A coater's backing line changes twice from a G3/8 thread to a KF16 flange: at the hand valve, where the customer's pump is connected, and at the manifold, where the internal hose begins. One adapter serves both places.

- Threaded side: female G3/8, 10 mm deep at the valve and 12 mm at the manifold.
- Seal there: a bonded washer, 17.28 mm bore, 23.8 mm outside and 2.03 mm thick. It has to be centred.
- Flange side: standard KF16, 30 mm across, with a 17.2 mm recess 2.5 mm deep and a 15° back.
- Its clamp reaches 6 mm behind the sealing face.
- The valve's bore is 8 mm. The adapter mustn't be narrower.
- It is tightened with a spanner, and the flange is opened and closed often.
- Rough vacuum inside, room air outside.
- Two per coater, 60 a year.

The flange will be clamped and opened many times, so its face must resist scratches and rust. I use 304 stainless, turned from bar, with the hexagon milled afterwards.

The stem is 11 mm long. The washer takes up 2 mm of that, so the stem enters 9 mm and doesn't bottom in the valve's 10 mm. Right under the shoulder, a plain pilot of 17.1 mm centres the washer's 17.28 mm bore. It is 1.5 mm long, shorter than the washer is thick, so it can't hold the shoulder off the seal. A relief and 7.5 mm of thread follow.

The bore is 11 mm, wider than the valve's 8, and leaves 1.9 mm of wall at the thread's relief.

From shoulder to flange face it measures 15 mm. The hexagon, 22 mm across flats, takes the first 8 mm. The remaining 7 mm leave the clamp, which reaches 6 mm back, about 1 mm of air.

The model, in build123d:

```python
"""KF16 adapter."""

import math
from build123d import *

def tan(degrees):
    return math.tan(math.radians(degrees))


G18_PITCH = 0.907
G38 = 16.66
G38_PITCH = 1.337
KF = {16: (30, 17.2, 20), 25: (40, 26.2, 28)}  # ISO-KF: flange, recess, tube
KF_RIM = 3
KF_RECESS = 2.5
KF_TAPER = 15
RELIEF = {0.75: 1.3, G18_PITCH: 1.5, 1: 2, G38_PITCH: 2, 1.5: 2.5}  # width of a thread's relief, by its pitch
SEAL_PILOT = (17.1, 1.5)
ADAPTER_L = 15
ADAPTER_AF = 22
ADAPTER_NECK = 7
PORT_STEM = 11
PORT_BORE = 11


def outline(points, plane=Plane.XY):
    """A polygon on a plane; a third number rounds that corner."""
    plain = [p[:2] for p in points]
    clockwise = sum(a[0] * b[1] - a[1] * b[0] for a, b in zip(plain, plain[1:] + plain[:1])) < 0
    with BuildSketch(plane) as sketch:
        Polygon(*(plain[::-1] if clockwise else plain), align=None)
        for u, v, radius in (p for p in points if len(p) == 3 and p[2]):
            fillet(sketch.vertices().sort_by_distance((u, v, 0))[0], radius)
    return sketch.sketch


def turned(*profile, mode=Mode.ADD):
    """Revolves a profile of (diameter, z) about z."""
    revolve(outline([(d / 2, *rest) for d, *rest in profile], Plane.XZ), Axis.Z, mode=mode)


def stud(d, pitch, end, shoulder):
    """The profile of an outside thread, from its chamfered end to the relief at its shoulder."""
    way, root = math.copysign(1, shoulder - end), round(d - 1.4 * pitch, 1)
    neck = shoulder - way * RELIEF[pitch]
    return [(root, end), (d, end + way * (d - root) / 2), (d, neck), (root, neck), (root, shoulder)]


def kf_profile(size, bore, z=0, way=1):
    """A KF flange from its bore round to its tube, with the face at z and the tube up (1) or down (-1)."""
    flange, recess, tube = KF[size]
    back = KF_RIM + (flange - tube) / 2 * tan(KF_TAPER)
    steps = [(bore, KF_RECESS), (recess, KF_RECESS), (recess, 0), (flange, 0), (flange, KF_RIM), (tube, back)]
    return [(d, z + way * h) for d, h in steps]


def piloted_stem(shoulder, way):
    """The profile of a G3/8 stem that points up (1) or down (-1), from its end to the pilot that centres its bonded seal."""
    d, length = SEAL_PILOT
    return [*stud(G38, G38_PITCH, shoulder + way * PORT_STEM, shoulder + way * length), (d, shoulder + way * length), (d, shoulder)]


def kf_adapter(size, length, bore, stem, *body):
    """A KF flange on a G3/8 stem; its shoulder lies on z = 0."""
    with BuildPart() as adapter:
        turned(*kf_profile(size, bore, length, -1), *body, *stem[::-1], (bore, -PORT_STEM))
    return adapter.part


body, top = ADAPTER_AF + 3, ADAPTER_L - ADAPTER_NECK
with BuildPart() as adapter:
    add(kf_adapter(16, ADAPTER_L, PORT_BORE, piloted_stem(0, -1), (KF[16][2], top), (body, top - 1), (body, 0)))
    with PolarLocations(ADAPTER_AF / 2, 6):
        Box(3, body, top, align=(Align.MIN, Align.CENTER, Align.MIN), mode=Mode.SUBTRACT)

result = adapter.part
```
